A pipette's volume setting is held by squeezing its steel adjusting screw, and this part does the squeezing without turning the screw as it closes. Its seat is the datum: a hexagonal recess, 11.9 across flats and 1.2 deep, with a Ø14 bore above. The screw's plain Ø8 shank runs through and moves 12.5 mm along; at the dial's zero, a Ø8.9 collar on it must come to rest at 7 mm. From above, a lock screw brings down an internal cone with a slope of 15° to the axis, Ø10.67 at its mouth, which stands 5 mm above the datum when locked and 0.33 higher when released. It can be turned on to 0.33 below the locked height, to take up wear. Released, the screw should still feel a light drag. Make 50,000 a year.

The jaws must flex thousands of times and never mark the screw, which suits acetal. It is moulded in one piece.

A hexagonal foot, 11.8 mm across flats, keeps it from turning in its seat. Four slits, 1 mm wide, start above the foot and leave four fingers 5.8 mm long. Their tips are coned at 15° over the top 1.5 mm to match the lock screw. Its 0.33 mm of travel brings the cone in by 0.33 × tan 15° = 0.09 mm a side. The first 0.07 mm only takes up the clearance round the jaws; the last 0.02 mm, by which the shank spreads them, is the squeeze. Wear and moulding tolerance can use up so little, so the lock screw must be free to turn on until it is tight.

Only the top 2 mm of the bore grips. It is Ø7.96, just under the shank, which gives the light drag when released. Below, the bore opens at 3° to Ø8.48, so the squeeze goes to the jaws, and the mould's blades can shut on the slope. The flat top at 7 mm is the zero stop, and the collar overlaps it by almost 0.5 mm a side.

CAD program (FreeCAD, mm):

```python
"""Collet."""

import math

import FreeCAD as App
import Part
from FreeCAD import Vector

SHUT_OFF = 3  # degrees, where the halves of a mould shut on each other through an opening
SCREW_D, SCREW_PITCH, TURNS = 8, 1.25, 10  # M8
STROKE = TURNS * SCREW_PITCH
SCREW_Z = 162
SCREW_L = 50.5
COLLAR_T = 1
COLLET_Z, COLLET_D, COLLET_AF, COLLET_T, COLLET_GRIP = 192, 10.4, 11.8, 1.2, 0.04
COLLET_TOP = SCREW_Z + SCREW_L - COLLAR_T - STROKE
JAW_L, CONE_H, CONE_SLOPE = 2, 1.5, math.tan(math.radians(15))
COLLET_BORE = SCREW_D - COLLET_GRIP + 2 * (COLLET_TOP - JAW_L - COLLET_Z) * math.tan(math.radians(SHUT_OFF))  # at its foot


def rectangle(x, length, width, z):
    x0, x1, y = x - length / 2, x + length / 2, width / 2
    return Part.makePolygon([Vector(x0, -y, z), Vector(x1, -y, z), Vector(x1, y, z), Vector(x0, y, z), Vector(x0, -y, z)])


h, bore, grip = COLLET_TOP - COLLET_Z, COLLET_BORE / 2, (SCREW_D - COLLET_GRIP) / 2

points = [(bore, 0), (COLLET_D / 2 + 0.1, 0), (COLLET_D / 2, h - CONE_H), (COLLET_D / 2 - CONE_H * CONE_SLOPE, h), (grip, h), (grip, h - JAW_L)]
profile = Part.makePolygon([Vector(x, 0, z) for x, z in points + points[:1]])
collet = Part.Face(profile).revolve(Vector(0, 0, 0), Vector(0, 0, 1), 360)

# slots, widening upwards by 1 degree a side
slot_x = COLLET_D / 2 - 0.5
widening = 2 * h * math.tan(math.radians(1))
slot = Part.makeLoft([rectangle(slot_x, 3, 1, COLLET_T), rectangle(slot_x, 3 + widening, 1 + widening, COLLET_T + h)], True, True)
for i in range(4):
    collet = collet.cut(slot.rotated(Vector(0, 0, 0), Vector(0, 0, 1), i * 90))

# hexagonal foot
corner_r = COLLET_AF / 2 / math.cos(math.radians(30))
corners = [Vector(corner_r * math.cos(math.radians(60 * i)), corner_r * math.sin(math.radians(60 * i)), 0) for i in range(6)]
foot = Part.Face(Part.makePolygon(corners + corners[:1])).extrude(Vector(0, 0, COLLET_T))
foot = foot.cut(Part.makeCylinder(COLLET_D / 2, COLLET_T))
collet = collet.fuse(foot).removeSplitter()

result = collet
Part.show(result)
```
